Two of these shafts carry a rover's rear wheels and turn them from the differential, six a year in all. Measured outward from the differential's centre, a 3 mm cross pin lies at zero; a side gear with a 6.35 mm bore and two flats 4.55 mm apart has its inner face at 4 mm and its back at 7.5 mm, and must be kept from sliding inward along the shaft by a 0.7 mm thick E-clip for a 4 mm groove; a bush of 6.5 mm bore stands from 81 to 90.5 mm; and the wheel's hub runs from 94 to 108 mm, driven by a 2 mm cross pin at 95 mm and held by an M4 washer and nut. Each shaft passes up to 0.45 N m and bears 7.4 N at the wheel's middle, 98 mm out, in grit.

I start from quarter-inch bright bar, which is already 6.35 mm, so the running surface needs no turning. Free-cutting steel suits the thread, groove and cross hole, and blackening gives some protection.

The shaft begins at 1.7 mm, 0.2 mm clear of the differential's pin, which then takes inward thrust. Two milled flats, 4.5 mm apart, run to 9.2 mm. They are the weakest section for torque: treated as a 4.5 mm round, they see 25 MPa at 0.45 N m. The clip groove lies inboard of the gear, where no drive passes, so its 4 mm core does no harm.

At 108 mm a shoulder stops the washer, so tightening the nut does not crush a plastic hub. A relief before the M4 thread lets the tool run out. The wheel overhangs its bush by 7.5 mm, and the bending there is about 2 MPa.

The model, in build123d:

```python
"""Half shaft. Two flats drive it from the side gear, an E-clip keeps it there, and a cross pin drives the wheel."""

from build123d import *

PLAY = 0.2  # between the shaft's inner end and the differential's pin
TRACK = 196
HUB_IN, HUB_OUT = -4, 10  # faces of the wheel's hub, from the tyre's middle
SHAFT_D = 6.35
DRIVE_PIN_D = 2
THREAD_D = 4
THREAD_LONG = 8
RELIEF_D = 3
RELIEF_WIDE = 1.5
SHAFT_CHAMFER = 0.5
DOWEL_D = 3
SHAFT_START, SHAFT_FLATS, FLATS_END = DOWEL_D / 2 + PLAY, 4.5, 9.2  # the spider pin takes the half shafts' inward thrust
CLIP_GROOVE_D = 4
CLIP_GROOVE = (3.2, 3.95)
CUT = Mode.SUBTRACT


def slab(x0, x1, y0, y1, z0, z1, mode=Mode.ADD):
    with Locations(((x0 + x1) / 2, (y0 + y1) / 2, (z0 + z1) / 2)):
        Box(abs(x1 - x0), abs(y1 - y0), abs(z1 - z0), mode=mode)


def rod(d, z0, z1, spots=((0, 0),), mode=Mode.ADD, place=Location()):
    """Round bosses or holes along Z of place."""
    with Locations(*[place * Pos(x, y, (z0 + z1) / 2) for x, y in spots]):
        Cylinder(d / 2, abs(z1 - z0), mode=mode)


def outline(points, radius=0):
    with BuildSketch() as sketch:
        Polygon(*points, align=None)
        if radius:
            fillet(sketch.vertices(), radius)
    return sketch.sketch


def turned(points, mode=Mode.ADD, place=Location()):
    """Revolves a section of (radius, z) about Z of place."""
    revolve(place * Plane.XZ.location * outline(points), Axis(place), mode=mode)


def threaded_end(shoulder):
    """(radius, z) of a wheel shaft's outer end: shoulder, relief and thread."""
    journal, thread, c, end = SHAFT_D / 2, THREAD_D / 2, SHAFT_CHAMFER, shoulder + THREAD_LONG
    return [(journal, shoulder - 0.3), (journal - 0.3, shoulder), (RELIEF_D / 2, shoulder), (RELIEF_D / 2, shoulder + RELIEF_WIDE),
            (thread, shoulder + RELIEF_WIDE), (thread, end - c), (thread - c, end)]


REAR_SHOULDER = TRACK / 2 + HUB_OUT
HALF_SHAFT = [(SHAFT_D / 2 - SHAFT_CHAMFER, SHAFT_START), (SHAFT_D / 2, SHAFT_START + SHAFT_CHAMFER), *threaded_end(REAR_SHOULDER)]
DRIVE_PIN_X = TRACK / 2 + HUB_IN + DRIVE_PIN_D / 2


def shaft(profile):
    turned([(0, profile[0][1]), *profile, (0, profile[-1][1])])


with BuildPart() as part:
    shaft(HALF_SHAFT)
    turned([(r, CLIP_GROOVE[n]) for r, n in ((CLIP_GROOVE_D / 2, 0), (SHAFT_D, 0), (SHAFT_D, 1), (CLIP_GROOVE_D / 2, 1))], CUT)
    for s in (-1, 1):
        slab(-SHAFT_D, SHAFT_D, s * SHAFT_FLATS / 2, s * SHAFT_D, 0, FLATS_END, CUT)
    rod(DRIVE_PIN_D, -SHAFT_D, SHAFT_D, [(0, DRIVE_PIN_X)], CUT, Plane.XZ.location)

result = part.part
```
